Under the body of a parcel drone hang a battery tray and two leg frames. Four supports tie them to the deck above. Datum: the tray's top face and the support's own vertical axis.

- The deck's underside is 73 mm above the tray. One M3 screw comes down through the deck and one up through the tray, both on the axis.
- A leg frame stands upright with its face 4 mm from the axis. Two M3 screws come through it, 15 and 26 mm above the tray.
- The frame must not twist on the support.
- The four together carry about 140 N at full throttle.
- Outdoors, in rain. 48 a year.

Thirty-five newtons each is nothing for a metal post, so the screws and the frame's seat decide the shape. Square bar gives the frame a flat to bear on, which a round post would not. Stock of 7.938 mm (5/16 inch) puts that flat the required 4 mm from the axis with no milling.

The post is 6061-T6, sawn to 73 mm. Each end is tapped M3 on the axis, 8 mm deep, with about 2.5 mm of metal round the thread. Two M3 holes run right across for the frame's screws, at 15 and 26 mm. The lower end's tap drill stops near 10 mm, so it stays about 3 mm clear of the first cross hole. All holes are made in a jig. Tumbling takes the saw burrs off, and anodising deals with the rain.

CAD program (build123d, mm):

```python
"""Hanger post."""

from build123d import *

ARM_Z = 256  # tube axes above the feet
SHELL_WALL = 1
BODY_H = 32
LOWER_DECK_Z = ARM_Z - BODY_H + SHELL_WALL
POST_W = 7.938
POST_TAP = 8
POST_SCREW_ZS = (167, 178)
TRAY_Z = 152  # its top face
POST_L = LOWER_DECK_Z - TRAY_Z
LOW = (Align.CENTER, Align.CENTER, Align.MIN)


def tapped(at, along, d, depth):
    """A blind thread at its major diameter, with the tap drill's hole and point beyond it."""
    core = d - {2.5: 0.45, 3: 0.5}[d]
    with BuildPart(Plane(at, z_dir=along)) as hole:
        Cylinder(d / 2, depth, align=LOW)
        Cylinder(core / 2, depth + 1.5, align=LOW)
        with Locations((0, 0, depth + 1.5)):
            Cone(core / 2, 0, 0.3 * core, align=LOW)
    return hole.part


with BuildPart() as post:
    Box(POST_W, POST_W, POST_L, align=LOW)
    add([tapped((0, 0, 0), (0, 0, 1), 3, POST_TAP), tapped((0, 0, POST_L), (0, 0, -1), 3, POST_TAP)], mode=Mode.SUBTRACT)
    with Locations(*[(0, 0, z - TRAY_Z) for z in POST_SCREW_ZS]):
        Cylinder(1.5, POST_W, rotation=(90, 0, 0), mode=Mode.SUBTRACT)

result = post.part
```
